The driver passes a cylinder's force to a slide and meets its end stops. Datum: push rod axis and the driver's rear face, x forwards.

- Slide: flat back 25 mm to one side, top 29 mm above the axis. M6 threads at x 11, 49, 17 mm above and below; 5 mm dowel seats, 9 mm deep, at x 18, 42, 23 above. Grease inlet x 30, 15 above, with open grooves to x 14 and 46 at axis height; purge holes x 22, 38, 16 below. Grease and air come from the far side.
- Push rod: 18 mm; neck 13 × 19.2 mm from x 34.8, then a 25 mm washer. It must float 0.7 mm sideways.
- Stop screws, front and rear: 39 above, 33 towards the slide; hardened pads with 8 mm shanks.
- Bellows collar, rear: 25 mm spigot, 3 long; M4 screws 16.5 to each side.

Free length 68 mm. Loads 483 N forward, 415 N back. 24 a year.

The stops act above the slide, while the rod acts beside it. So the section is an L: a block against the slide's back, with an arm that reaches over its top at 0.5 mm distance. Being the same along its 60 mm length, it is milled lengthwise from a sawn block of aluminium 6061-T6, lying on its far side. So the cutter's end leaves the inner corner sharp; milled on end, that corner would keep the cutter's radius and foul the slide's edge.

The rod's way is stepped: a 20 mm bore 35 mm deep, a 14.5 mm hole, and a 27 mm washer recess 6 mm deep. The web between them is 19 mm thick. With the 13 mm neck, that gives 0.75 mm of float and 0.2 mm of end play.

Four M6 × 45 screws hold it, their heads sunk 14 mm, so 12 mm of thread enters the slide. Two pressed 5 mm dowels fix its place.

Grease and purge air pass straight through in holes drilled from both sides, 2.5 and about 4 mm clear of the rod's bore. The flat seat also closes the slide's grease grooves. Reamed 8 mm holes at both ends take the stop pads.

The part in CadQuery (millimetres):

```python
"""Driver. Its origin is the brief's datum, but x runs rearwards here: the part lies from x = -60 to 0, with the slide toward -y."""

import math
import cadquery as cq

EDGE = 0.5  # chamfer on milled and turned edges
LEAD = 0.4  # chamfer at the mouth of a hole
DRILL_POINT = 140
PITCH = {3: 0.5, 4: 0.7, 5: 0.8, 6: 1.0, 8: 1.25, 10: 1.5}
CLEARANCE = {4: 4.5, 5: 5.5, 6: 6.6, 8: 9, 10: 11}
COUNTERBORE = {4: 8, 5: 9.5, 6: 11, 8: 15}
AXIS_Y, AXIS_Z = 85, 33
STEP_H = 60
STEP_Z = AXIS_Z + STEP_H / 2
STOP_Y = 52
STOP_Z = STEP_Z + 9
SLIDE_BACK = 60
SLIDE_H = 58
SLIDE_DOWEL_D = 5
SLIDE_DOWEL_PRESSED = 11.5
DRIVER_L, DRIVER_NEAR, DRIVER_FAR, DRIVER_TOP, DRIVER_BEVEL = 60, 44, 107, STEP_Z + 16, 18
DRIVER_BOTTOM, DRIVER_GAP = AXIS_Z - 25, 0.5
DRIVER_SCREWS, DRIVER_SCREW_SINK, DRIVER_DOWEL_PITCH, DRIVER_DOWEL_Z = (38, 34), 14, 24, AXIS_Z + 23
PURGE_PITCH = 16
PURGE_Z = AXIS_Z - 16
GREASE_Z = AXIS_Z + 15
PASSAGE = 4
PAD_SHANK_D, PAD_SHANK_L, PAD_NECK_R = 8, 8, 0.5
PUSH_ROD_SINK = 35
NECK_D = 13
NECK_FLOAT = 0.75
WASHER_SEAT_D, WASHER_SEAT_DEPTH = 27, 6
COLLAR_SPIGOT_D = 25
COLLAR_SPIGOT_L = 3
COLLAR_BORE = 20
COLLAR_SCREW_R = 16.5


def drilled(d, depth, through=False, sink=0, sink_depth=0, lead=LEAD):
    """The solid of a hole that runs down from the origin; the depth is at the drill's full diameter."""
    mouth = (sink or d) / 2
    point = 0 if through else d / 2 / math.tan(math.radians(DRILL_POINT / 2))
    profile = [(0, 0), (mouth + lead, 0)]
    if lead:
        profile.append((mouth, -lead))
    if sink:
        profile += [(mouth, -sink_depth), (d / 2, -sink_depth)]
    profile += [(d / 2, -depth), (0, -depth - point)]
    return cq.Workplane("XZ").polyline(profile).close().revolve(360, (0, 0, 0), (0, 1, 0)).val()


def recessed(d, depth, lead=0):
    """A flat-bottomed recess: a pilot, or a seat round a hole that comes from the other side."""
    return drilled(d, depth, True, lead=lead)


def counterbored(size, wall, sink_depth):
    """For socket screws, whose heads lie just under the face."""
    return drilled(CLEARANCE[size], wall, True, COUNTERBORE[size], sink_depth)


def tapped(size, depth, drill_depth=None):
    pitch = PITCH[size]
    drill_depth = drill_depth or math.ceil(2 * (depth + 2 * pitch)) / 2
    return drilled(round(size - pitch + 0.01, 1), drill_depth, sink=size, sink_depth=depth)


def reamed(d, depth, lead=LEAD):
    return drilled(round(d - 0.2, 1), depth + 1, sink=d, sink_depth=depth, lead=lead)


def cut_holes(body, mouths, hole):
    """Cuts the same hole at each of the mouths."""
    return body.cut(mouths.eachpoint(lambda spot: hole.moved(spot), True))


# It stands against the slide's back and reaches over its top to the stop screws.
near, foot, far = DRIVER_NEAR - AXIS_Y, SLIDE_BACK - AXIS_Y, DRIVER_FAR - AXIS_Y
bottom, under, top = DRIVER_BOTTOM - AXIS_Z, SLIDE_H / 2 + DRIVER_GAP, DRIVER_TOP - AXIS_Z
corners = [(foot, bottom), (far, bottom), (far, top - DRIVER_BEVEL), (far - DRIVER_BEVEL, top), (near, top), (near, under), (foot, under)]

driver = (
    cq.Workplane("YZ")
    .polyline(corners)
    .close()
    .extrude(-DRIVER_L)
    .edges("|X and (<Z or <Y)")
    .chamfer(EDGE)
    .faces("|X")
    .edges()
    .chamfer(EDGE)
)

# The drilled faces, each with its normal outwards
rear_face = cq.Workplane("YZ")  # local (y, z)
front_face = cq.Workplane("ZY", origin=(-DRIVER_L, 0, 0))  # local (z, y)
far_face = cq.Workplane("ZX", origin=(-DRIVER_L / 2, far, 0))  # local (z, x)
slide_face = cq.Workplane("XZ", origin=(-DRIVER_L / 2, foot, 0))  # local (x, z)

stop_y, stop_z = STOP_Y - AXIS_Y, STOP_Z - AXIS_Z
purge_x, purge_z = PURGE_PITCH / 2, PURGE_Z - AXIS_Z
grease_z = GREASE_Z - AXIS_Z
dowel_x, dowel_z = DRIVER_DOWEL_PITCH / 2, DRIVER_DOWEL_Z - AXIS_Z

# Pilot of the collar
driver = cut_holes(driver, rear_face.pushPoints([(0, 0)]), recessed(COLLAR_SPIGOT_D, COLLAR_SPIGOT_L + EDGE, EDGE))

# Push rod and washer seat
driver = cut_holes(
    driver,
    rear_face.pushPoints([(0, 0)]),
    drilled(NECK_D + 2 * NECK_FLOAT, DRIVER_L, True, COLLAR_BORE, PUSH_ROD_SINK, lead=0),
)
driver = cut_holes(driver, front_face.pushPoints([(0, 0)]), recessed(WASHER_SEAT_D, WASHER_SEAT_DEPTH, EDGE))

# Collar screws
driver = cut_holes(driver, rear_face.pushPoints([(-COLLAR_SCREW_R, 0), (COLLAR_SCREW_R, 0)]), tapped(4, 10))

# Rear and front pads
pad = reamed(PAD_SHANK_D, PAD_SHANK_L + 1, lead=PAD_NECK_R + 0.1)
driver = cut_holes(driver, rear_face.pushPoints([(stop_y, stop_z)]), pad)
driver = cut_holes(driver, front_face.pushPoints([(stop_z, stop_y)]), pad)

# Slide screws
driver = cut_holes(
    driver,
    far_face.rarray(DRIVER_SCREWS[1], DRIVER_SCREWS[0], 2, 2),
    counterbored(6, DRIVER_FAR - SLIDE_BACK, DRIVER_SCREW_SINK),
)

# Purge ports, grease port and their passages
driver = cut_holes(driver, far_face.pushPoints([(purge_z, -purge_x), (purge_z, purge_x)]), tapped(5, 6, drill_depth=24))
driver = cut_holes(driver, far_face.pushPoints([(grease_z, 0)]), tapped(6, 8, drill_depth=24))
driver = cut_holes(
    driver,
    slide_face.pushPoints([(-purge_x, purge_z), (purge_x, purge_z), (0, grease_z)]),
    drilled(PASSAGE, 25, lead=0),
)

# Slide dowels
driver = cut_holes(
    driver,
    slide_face.pushPoints([(-dowel_x, dowel_z), (dowel_x, dowel_z)]),
    reamed(SLIDE_DOWEL_D, SLIDE_DOWEL_PRESSED),
)

result = driver
```
